The main pointer of a dial indicator shows 0.001 mm divisions. Radii are from its arbor, heights from the face of the scale.

- Scale: ticks 0.2 mm wide and 0.79 mm apart at 25.2 mm radius; the short ones reach in to 23.2 mm.
- The blade's rear face runs 0.4 mm above the scale.
- Hub: 1.6 mm neck, 0.2 mm long, riveted through the blade, with a 3.5 mm head in front.
- Inside the crystal there is 25.2 mm of radius.
- The stroke turns it 6.5 times, and it often snaps back.
- The gauge is used at any angle. A hairspring steadies the arbor with as little as 0.004 N mm; the pointer's own imbalance may use a quarter of that.
- It must stand out against a white dial.
- 8,000 a year.

Reading to one division asks for a tip as narrow as a tick: 0.2 mm. It ends at 24.8 mm radius, 1.6 mm over the short ticks and 0.4 mm clear of the crystal. From there the needle widens to 1.1 mm near the hub, where a 3.5 mm round backs the hub's head.

Imbalance decides the rest. A tail 10.5 mm long, waisted in the middle and broad near its end, cancels about half of the needle's moment. In aluminium 0.2 mm thick, what remains is about 0.0004 N mm, a tenth of the hairspring's least torque. The same outline in steel would give 0.0012 N mm, over the limit of 0.001. Low mass also eases the snap-back.

The blade is stamped from 5052 strip and blackened. The tip is no narrower than the strip is thick, which a punch can still cut cleanly. The 1.6 mm hole takes the hub's neck.

CAD program (CadQuery, mm):

```python
"""Long pointer, from its arbor's axis; z = 0 is the blade's rear face, 0.4 mm above the scale's face, and +z points to the reader."""

import cadquery as cq

CENTRE = (0, 0)
LONG_HUB_D = 3.5
LONG_POINTER = [(24.8, 0.1), (1.6, 0.55), (-1.3, 1.15), (-5.2, 0.62), (-9.4, 1.15), (-10.5, 0)]
POINTER_T = 0.2
POINTER_HOLE = 1.6

tip, needle, tail, waist, barb, end = LONG_POINTER

pointer = (
    cq.Workplane("XY")
    .moveTo(tip[0], 0)
    .lineTo(*tip)
    .lineTo(*needle)
    .lineTo(*tail)
    .threePointArc(waist, barb)
    .lineTo(*end)
    .close()
    .extrude(POINTER_T)
    .mirror("XZ", union=True)
)

hub = cq.Workplane("XY").pushPoints([CENTRE]).circle(LONG_HUB_D / 2).extrude(POINTER_T)
hole = cq.Workplane("XY").pushPoints([CENTRE]).circle(POINTER_HOLE / 2).extrude(POINTER_T)

result = pointer.union(hub).cut(hole)
```
